This plate carries a guitar's six saddles and rocks as the tremolo moves.

Datum: the body's face, midway along the row of pivot screws; "back" means away from the nut.

- Six hardened 3.5 mm screws stand at 10.5 mm pitch. Each has a 2.7 mm groove centred 3.3 mm up, in which the plate rocks: 7.5° tail up, 3° tail down to the body.
- Strings and springs pull it toward the nut with up to 612 N.
- The saddles are 10.3 mm wide, at 10.5 mm pitch. An M3 screw draws each one back, 8.5 to 9.8 mm up, from a wall 33 mm back.
- Strings up to 1.17 mm thick rise 17 mm back.
- A steel block hangs below on three M4 countersunk screws, 25.5 mm back, at 0 and ±21 mm.
- The arm's 7 mm sleeve stands 23 mm back and 36.5 mm to the treble side, squeezed by an M3 screw.

Hands and sweat touch it. 6,000 a year.

Each screw carries about 612 / 6 = 102 N on a line of contact that must stay sharp, or the tuning won't return. So the plate is 42CrMo4, hardened and chromed. Lost-wax casting gives the tray, rim and ear in one piece; the holes are drilled afterwards.

The floor is 3 mm thick. Each pivot hole is 4 mm, which passes the 3.5 mm screw, and is sunk from both sides until a 0.3 mm land is left to rock in the groove. With that land at 3.3 mm, the underside floats 1.8 mm over the body, and the tail, 34 mm behind the pivot, touches after 3°.

The tray is 64 mm wide for six saddles and open at the front. Its rear wall is 2.5 mm thick, with 3.2 mm holes for the length screws. The rim falls toward the front, from 3 mm ahead of the ear. The playing hand rests on the upper edges of rim and ear, and square ones would dig into it, so they are rounded to 0.5 mm in the wax. The rear wall keeps a 1.5 mm flat on top, and the rounding runs on round the tray's open front.

On the treble side the rim widens to a solid ear with a 7.2 mm hole for the sleeve. The drag screw enters through the rear face, where a key reaches it.

The model, in FreeCAD:

```python
"""Bridge plate.

The origin is on the body's face, 5 mm behind the row of pivot screws; x runs to the treble side, y toward the nut.
"""

import FreeCAD as App
import Part
from FreeCAD import Vector
from math import sqrt

STRING_PITCH, NUT_PITCH = 10.5, 7.1
ACTION, NUT_ACTION = 1.7, 0.3  # over the twelfth fret and at the nut
STRING_X = [(i - 2.5) * STRING_PITCH for i in range(6)]
NUT_X = [(i - 2.5) * NUT_PITCH for i in range(6)]
BOARD_TOP = 8.5
BOARD_R = 254
FRET_H = 1.2
FLOAT, PLATE_T = 1.8, 3
PLATE_TOP = FLOAT + PLATE_T
PLATE_X, PLATE_EAR, PLATE_FRONT, PLATE_REAR, RIM_T, RIM_TOP, TRAY_X = 36.5, (45, -7), 11, -30.5, 2.5, 12.3, 32
PIVOT_Y = 5
GROOVE_D, KNIFE_D, KNIFE_SINK = 2.7, 4, 6.7
KNIFE_Y = PIVOT_Y + (KNIFE_D - GROOVE_D) / 2  # the strings draw the holes' rims into the grooves
SADDLE_SEAT = 5.5
SADDLE_SCREW_Z = 2.5
BLOCK_SCREW_Y, BLOCK_SCREW_HOLE, BLOCK_SCREW_SINK = -20.5, 4.5, 9
SPRING_X = (-21, 0, 21)
PLATE_STRING_HOLE, PLATE_STRING_SINK, LENGTH_SCREW_HOLE = 3, 5, 3.2
STRING_HOLE_Y = -12
ARM_AT = (36.5, -18)
SLEEVE_D = 7
DRAG_Z = 8.5
EDGE_R = 0.5  # upper edges, under the playing hand

X, Y, Z = Vector(1, 0, 0), Vector(0, 1, 0), Vector(0, 0, 1)


def board_z(x):
    return BOARD_TOP - BOARD_R + sqrt(BOARD_R**2 - x**2)


def nut_z(i):
    return board_z(NUT_X[i]) + FRET_H + NUT_ACTION


def saddle_z(i):
    octave = board_z((NUT_X[i] + STRING_X[i]) / 2) + FRET_H + ACTION
    return 2 * octave - nut_z(i) - SADDLE_SEAT


def edges_at(shape, points):
    """The edges whose middles are at the points."""
    return [e for e in shape.Edges if any(e.CenterOfMass.distanceToPoint(Vector(*p)) < 0.01 for p in points)]


def edges_along(shape, axis):
    """The straight edges parallel to the axis."""
    return [e for e in shape.Edges if isinstance(e.Curve, Part.Line) and abs(e.Curve.Direction.dot(axis)) > 0.9999]


def plate_casting():
    ear_x, ear_y = PLATE_EAR
    outline = [(-PLATE_X, PLATE_REAR), (ear_x, PLATE_REAR), PLATE_EAR, (PLATE_X, ear_y), (PLATE_X, PLATE_FRONT), (-PLATE_X, PLATE_FRONT)]
    wire = Part.makePolygon([Vector(x, y, FLOAT) for x, y in outline + outline[:1]])
    plate = Part.Face(wire).extrude(Z * (RIM_TOP - FLOAT))
    middle = (FLOAT + RIM_TOP) / 2
    plate = plate.makeFillet(3.5, edges_at(plate, [(x, y, middle) for x, y in outline[:3]]))
    plate = plate.makeFillet(2, edges_at(plate, [(PLATE_X, ear_y, middle)]))

    # the saddles' tray; the ear beside it is solid
    tray_rear, tray_front = PLATE_REAR + RIM_T, PLATE_FRONT + 5
    tray = Part.makeBox(2 * TRAY_X, tray_front - tray_rear, RIM_TOP, Vector(-TRAY_X, tray_rear, PLATE_TOP))
    tray = tray.makeFillet(1, edges_along(tray, Z))
    floor = min(tray.Faces, key=lambda f: f.CenterOfMass.z)
    tray = tray.makeFillet(0.6, floor.Edges)

    # the rim falls toward the front, from just ahead of the ear's inner corner
    fall_y = ear_y + 3
    profile = [(fall_y, RIM_TOP), (PLATE_FRONT, PLATE_TOP + 2), (PLATE_FRONT, RIM_TOP), (fall_y, RIM_TOP)]
    fall = Part.Face(Part.makePolygon([Vector(-ear_x, y, z) for y, z in profile])).extrude(X * (2 * ear_x))
    plate = plate.cut(tray).cut(fall)

    # the rim's front ends and bends are eased first, so that the edges' rounding runs on over them
    rim_x = (TRAY_X + PLATE_X) / 2
    plate = plate.makeFillet(2 * EDGE_R, edges_at(plate, [(x, PLATE_FRONT, PLATE_TOP + 2) for x in (-rim_x, rim_x)]))
    plate = plate.makeFillet(2 * EDGE_R, edges_at(plate, [(x, fall_y, RIM_TOP) for x in (-rim_x, rim_x)]))
    rim = max(plate.Faces, key=lambda f: f.CenterOfMass.z)
    return plate.makeFillet(EDGE_R, edges_along(rim, Y))


def sink(x, y, z, d, direction):
    """A 90 degree countersink."""
    return Part.makeCone(d / 2, 0, d / 2, Vector(x, y, z), direction)


def sunk_hole(x, y, d, sink_d):
    """A hole through the plate, countersunk from the top."""
    hole = Part.makeCylinder(d / 2, PLATE_T, Vector(x, y, PLATE_TOP), -Z)
    return hole.fuse(sink(x, y, PLATE_TOP, sink_d, -Z))


plate = plate_casting()

# sunk from both sides to a knife edge
plate = plate.cut([sunk_hole(x, KNIFE_Y, KNIFE_D, KNIFE_SINK) for x in STRING_X])
plate = plate.cut([sink(x, KNIFE_Y, FLOAT, KNIFE_SINK, Z) for x in STRING_X])

plate = plate.cut([sunk_hole(x, BLOCK_SCREW_Y, BLOCK_SCREW_HOLE, BLOCK_SCREW_SINK) for x in SPRING_X])
plate = plate.cut([sunk_hole(x, STRING_HOLE_Y, PLATE_STRING_HOLE, PLATE_STRING_SINK) for x in STRING_X])

plate = plate.cut(Part.makeCylinder((SLEEVE_D + 0.2) / 2, RIM_TOP, Vector(*ARM_AT, 0)))
plate = plate.cut(Part.makeCylinder(3 / 2, ARM_AT[1] - PLATE_REAR, Vector(ARM_AT[0], PLATE_REAR, DRAG_Z), Y))
plate = plate.cut([
    Part.makeCylinder(LENGTH_SCREW_HOLE / 2, RIM_T, Vector(STRING_X[i], PLATE_REAR, saddle_z(i) + SADDLE_SCREW_Z), Y)
    for i in range(6)
])

result = plate
Part.show(result)
```
